Inside a clear rolling ball, a mechanism turns about a vertical axis. Your part spans its top and carries the upper pivot pin. Datum: that axis and the plane of your underside.

- Supports: two M2.5 threaded spacers, 4 mm across flats, 74.4 mm apart, centred on the axis.
- Pin: its round foot, 7.45 mm across and 1 mm thick, sits on the axis with its underside 3 mm above the datum. An M2 screw holds it from below. The foot must be centred.
- Electronics reach to 0.2 mm below the datum, so nothing may hang lower except that screw's head.
- Ball wall: a sphere of 57.8 mm radius, its centre 35.6 mm below the datum.

As the ball rolls, the pin's bearing pushes sideways with about 2 N, 18.3 mm above the datum, in any direction. The parts below should stay visible. Build rate: three a year.

A sideways push on the pin twists the bridge as well as bending it, and stiffness in both grows with the cube of thickness. I make it 4 mm thick and 20 mm wide in the middle.

At the ends the ball's wall comes close. The bridge tapers to round ends 8 mm wide and steps down to 3 mm thick from 33 mm out. That keeps 1.3 mm to the wall; at the full 4 mm it would be 0.6 mm.

Polycarbonate sheet keeps the view open and is tough enough for thin ends. It is milled in one set-up, so the pin's recess is true to the two 2.7 mm support holes, and then polished. The recess is 7.5 mm across and 1 mm deep, which centres the foot within 0.03 mm. The 3 mm left under it carries the pin's screw in a 2.2 mm hole.

The model, in build123d:

```python
"""Bridge."""

import math
from build123d import *

def row(ways, pitch):
    return [(k - (ways - 1) / 2) * pitch for k in range(ways)]


M2_CLEAR = 2.2
M25_CLEAR = 2.7
PIN_FOOT_T = 1
PIN_RECESS = 7.5
POST_X = 32
POST_Y = 19
BRIDGE_W, BRIDGE_END, BRIDGE_T, BRIDGE_END_T, BRIDGE_STEP = 20, 8, 4, 3, 33  # stiff against twist; the ends step down under the shell
BRIDGE_SPAN = 2 * math.hypot(POST_X, POST_Y)
BASE = (Align.CENTER, Align.CENTER, Align.MIN)
HUNG = (Align.CENTER, Align.CENTER, Align.MAX)

slope = math.asin((BRIDGE_W - BRIDGE_END) / BRIDGE_SPAN)
touch = lambda x, d, sx, sy: (sx * (x + d / 2 * math.sin(slope)), sy * d / 2 * math.cos(slope))
with BuildPart() as bridge:
    with BuildSketch():
        with BuildLine():
            for s in (-1, 1):
                ThreePointArc(touch(0, BRIDGE_W, -1, s), (0, s * BRIDGE_W / 2), touch(0, BRIDGE_W, 1, s))
                ThreePointArc(touch(BRIDGE_SPAN / 2, BRIDGE_END, s, -1), (s * (BRIDGE_SPAN + BRIDGE_END) / 2, 0), touch(BRIDGE_SPAN / 2, BRIDGE_END, s, 1))
                for t in (-1, 1):
                    Line(touch(0, BRIDGE_W, s, t), touch(BRIDGE_SPAN / 2, BRIDGE_END, s, t))
        make_face()
        with GridLocations(BRIDGE_SPAN, 0, 2, 1):
            Circle(M25_CLEAR / 2, mode=Mode.SUBTRACT)
        Circle(M2_CLEAR / 2, mode=Mode.SUBTRACT)
    extrude(amount=BRIDGE_T)
    with Locations((0, 0, BRIDGE_T)):
        Cylinder(PIN_RECESS / 2, PIN_FOOT_T, align=HUNG, mode=Mode.SUBTRACT)
    with Locations(*[(x, 0, BRIDGE_END_T) for x in row(2, 2 * BRIDGE_STEP + BRIDGE_W)]):
        Box(BRIDGE_W, BRIDGE_W, BRIDGE_T, align=BASE, mode=Mode.SUBTRACT)

result = bridge.part
```
